4,000 of these a year: the blade sections of a hedge-cutter knife, twenty per machine. Each one sweeps from one fixed steel finger to the next and shears the stem against the finger's hardened lower face.

Measure from the rivet line. Sections sit side by side at 76.2 mm pitch under a bar 25.4 mm wide, centred on that line, on two 6 mm rivets 50.8 mm apart. The slot through the fingers is 3.4 mm high and closes 98.3 mm ahead of the line. The blade should run in it with a few tenths of play.

A stem that jams at mid-stroke can put the drive's whole 2.6 kN on one section, sideways, even at its tip. Stones and wire turn up in hedges, and drivers resharpen the edges. Sap and rain are constant.

The edge has to be hard and the riveted root tough, so C45 is used and only the front is induction hardened, to 54 HRC, clear of the rivet holes.

Thickness is 3.04 mm, a stock sheet, which leaves 0.36 mm of play in the slot. The blade is 76 mm wide, 0.2 mm under the pitch, so neighbours don't bind. It narrows from there to a 16 mm tip, 94.3 mm ahead of the rivets and 4 mm short of the slot's end. The edges lean 21° and so close on a stem progressively. Both have a 24° bevel on the upper side, which puts the cutting edge on the lower face, against the finger.

With 2.6 kN at the tip, the rivets take 2.6 × 94.3/50.8 = 4.8 kN each as a couple, about 5 kN with the direct share. That presses the hole with some 270 MPa, which normalised C45 bears.

Blanks are laser cut, hardened, then ground on the two bevels.

CAD program (OpenSCAD, mm):

```openscad
// Section.

$fn = 96;

T3 = 3.04;
KNIFE_X = 29.7;
KNIFE_WIDE = 25.4;
SECTION_WIDE = 76;
SHOULDER_X = 46;
SECTION_TIP = 124;
TIP_WIDE = 16;
BEVEL = 24;
EDGE = [[SHOULDER_X - KNIFE_X, -SECTION_WIDE / 2], [SECTION_TIP - KNIFE_X, -TIP_WIDE / 2]];
RIVET_SPAN = 50.8;
RIVET_HOLE = 6.2;

along = EDGE[1] - EDGE[0];
rise = 2 * T3;
reach = SECTION_WIDE / 2;

// Rectangular blank; the bevels cut it to the tapered outline
module blank() {
    linear_extrude(T3)
        difference() {
            translate([-KNIFE_WIDE / 2, -SECTION_WIDE / 2])
                square([EDGE[1].x + KNIFE_WIDE / 2, SECTION_WIDE]);
            for (y = [-RIVET_SPAN / 2, RIVET_SPAN / 2])
                translate([0, y])
                    circle(d = RIVET_HOLE);
        }
}

// The wedge above the bevel, drawn square to the cutting edge
module bevel() {
    translate([EDGE[0].x, EDGE[0].y, 0])
        rotate([0, 0, atan2(along.y, along.x)])
            rotate([90, 0, 90])
                linear_extrude(2 * SECTION_TIP, center = true)
                    polygon([
                        [-reach, -reach * tan(BEVEL)],
                        [rise / tan(BEVEL), rise],
                        [-reach, rise]
                    ]);
}

difference() {
    blank();
    bevel();
    mirror([0, 1, 0]) bevel();
}
```
